This shell of a small drone camera turns about its tilt axis, x, in open air, with y to the rear and z up from where the roll axis crosses. A motor bell 18 mm across drives it from a face at x = 7.9 (four M2 threads on a 12 mm circle at 45°, hollow shaft for leads), and fixed stops 45° above and 105° below straight ahead, at x = 14.1 to 16 and radius 9.5 to 11.5 mm, must end its travel at 33° up and 93° down. The stops stand inside a fixed cap, 24 mm across with a 22 mm bore, whose rim also begins at x = 14.1; the shell and its lug must turn clear of it. At x = -18.4 a 24 mm end plate closes it, with screws at z = ±8.9 and a 20.8 mm spigot cut flat at z = ±6.6 and y = 8.3; it brings in the camera, whose 7 mm lens sits at x = -3 and ends at y = -9.4, behind a 9.6 × 1 mm glass. Parts behind it allow 12.6 mm radius; 200 a year.

Pockets from both ends, a side nose and a stop lug make this awkward to mould, so it is sintered from PA12.

The tube is 24 mm across, 0.6 mm inside the limit behind it, with 1.4 mm walls. A 2 mm bulkhead at x = 5.9 bolts to the motor's face and has a 4.2 mm hole for the leads. The bell turns with the barrel, so the pocket round it only has to clear the motor.

The stops lie 45° and 105° from straight ahead. A lug 24° wide therefore meets them at 33° and 93°.

At the open end two bosses take 1.7 mm screws. The spigot's side flats alone would also let it in upside down, so a rib at the rear admits only its flat side.

A tapered nose reaches 14 mm forward. The glass is glued in a recess 1.2 mm deep, so it lies 0.2 mm below its bezel. The 8 mm hole behind clears the lens.

CAD program (OpenSCAD, mm):

```openscad
// Camera barrel. Drawn level, looking along -y.

$fn = 96;
eps = 0.01;

PILOT_17 = 1.4;
BARREL_D = 24;
BARREL_WALL = 1.4;
BARREL_X = [-21, 13.5];
END_T = 2.6;
NOSE = [23, 17];
NOSE_X = -6.3;
NOSE_OUT = 14;
LENS_X = -3;
GLASS_D = 9.6;
GLASS_T = 1;
GM_D = 18;
GM_H = 8.5;
GM_PCD = 12;
LINK_T = 2;
LINK_X = 16.4;
M2_CLEAR = 2.3;
FLEX_HOLE = 4.2;
MOTOR_CAP_WALL = 1;
RUNNING_GAP = 0.6;
BARREL_SCREW_Z = 8.9;
SPIGOT_PLAY = 0.2;
KEY_Y = 8.3;
KEY = [4, 3];
BULKHEAD_X = LINK_X - GM_H - LINK_T;

// The point r out along a ray.
function polar(r, angle) = [r * cos(angle), r * sin(angle)];

GM_SCREWS = [for (k = [0:3]) polar(GM_PCD / 2, 45 + 90 * k)];
BARREL_R = BARREL_D / 2;
BARREL_BORE_R = BARREL_D / 2 - BARREL_WALL;
LUG_R = GM_D / 2 + 0.5;
LUG_HALF = 12;

x0 = BARREL_X[0] + END_T;
x1 = BARREL_X[1];
pocket_x = BULKHEAD_X + LINK_T;

// Part of a ring, between two angles.
module sector(r0, r1, start, end, steps = 8) {
    step = (end - start) / steps;
    polygon(concat(
        [for (i = [0:steps]) polar(r0, start + i * step)],
        [for (i = [steps:-1:0]) polar(r1, start + i * step)]
    ));
}

// A slot along x, by its overall size.
module slot(length, width) {
    hull()
        for (side = [-1, 1])
            translate([side * (length - width) / 2, 0]) circle(d = width);
}

// Extrudes a profile drawn in y and z, from one x to another.
module along_x(from, to) {
    translate([from, 0, 0])
        rotate([90, 0, 90])
            linear_extrude(to - from) children();
}

module nose() {
    h = NOSE_OUT - 6;
    r = (NOSE[1] + 1) / 2;
    rotate([90, 0, 0])
        hull()
            for (side = [-1, 1])
                translate([NOSE_X + side * (NOSE[0] - NOSE[1]) / 2, 0, 6])
                    cylinder(h = h, r1 = r, r2 = r - h * tan(7));
}

module lens_cuts() {
    rotate([90, 0, 0]) {
        // the sunken face, and the bezel that stands in it
        translate([0, 0, NOSE_OUT - 0.6])
            linear_extrude(0.6 + eps)
                difference() {
                    translate([NOSE_X, 0]) slot(NOSE[0] - 3.4, NOSE[1] - 3.4);
                    translate([LENS_X, 0]) circle(GLASS_D / 2 + 1);
                }
        translate([LENS_X, 0, NOSE_OUT - 6])
            cylinder(h = 6 + eps, r = GLASS_D / 2 - 0.8);
        translate([LENS_X, 0, NOSE_OUT - GLASS_T - 0.2])
            cylinder(h = GLASS_T + 0.2 + eps, r = GLASS_D / 2 + 0.1);
    }
}

module barrel() {
    difference() {
        union() {
            along_x(x0, x1) circle(BARREL_R);
            nose();
        }

        lens_cuts();

        // the bore, leaving the screw bosses
        along_x(x0 - eps, BULKHEAD_X)
            difference() {
                circle(BARREL_BORE_R);
                for (side = [-1, 1])
                    translate([0, side * (BARREL_SCREW_Z + 1)])
                        rotate(90) slot(6, 4);
            }

        along_x(x0 - eps, x0 + 5)
            for (side = [-1, 1])
                translate([0, side * BARREL_SCREW_Z]) circle(d = PILOT_17);

        // the tilt motor's pocket
        along_x(pocket_x, x1 + eps) circle(BARREL_BORE_R);

        along_x(BULKHEAD_X - eps, pocket_x + eps) {
            circle(d = FLEX_HOLE);
            for (p = GM_SCREWS)
                translate(p) circle(d = M2_CLEAR);
        }

        // shallow slot above the nose
        rotate([-58, 0, 0])
            translate([NOSE_X, -BARREL_R, 0])
                cube([12, 1, 2], center = true);
    }

    // key
    translate([x0, KEY_Y + SPIGOT_PLAY, -KEY[1] / 2])
        cube([KEY[0], BARREL_R - 1 - KEY_Y, KEY[1]]);

    // tilt stop
    along_x(pocket_x - eps, x1)
        sector(LUG_R, BARREL_BORE_R + 0.2, 180 - LUG_HALF, 180 + LUG_HALF);
    along_x(x1 - eps, x1 + 2.3)
        sector(LUG_R, BARREL_R - MOTOR_CAP_WALL - RUNNING_GAP, 180 - LUG_HALF, 180 + LUG_HALF);
}

barrel();
```
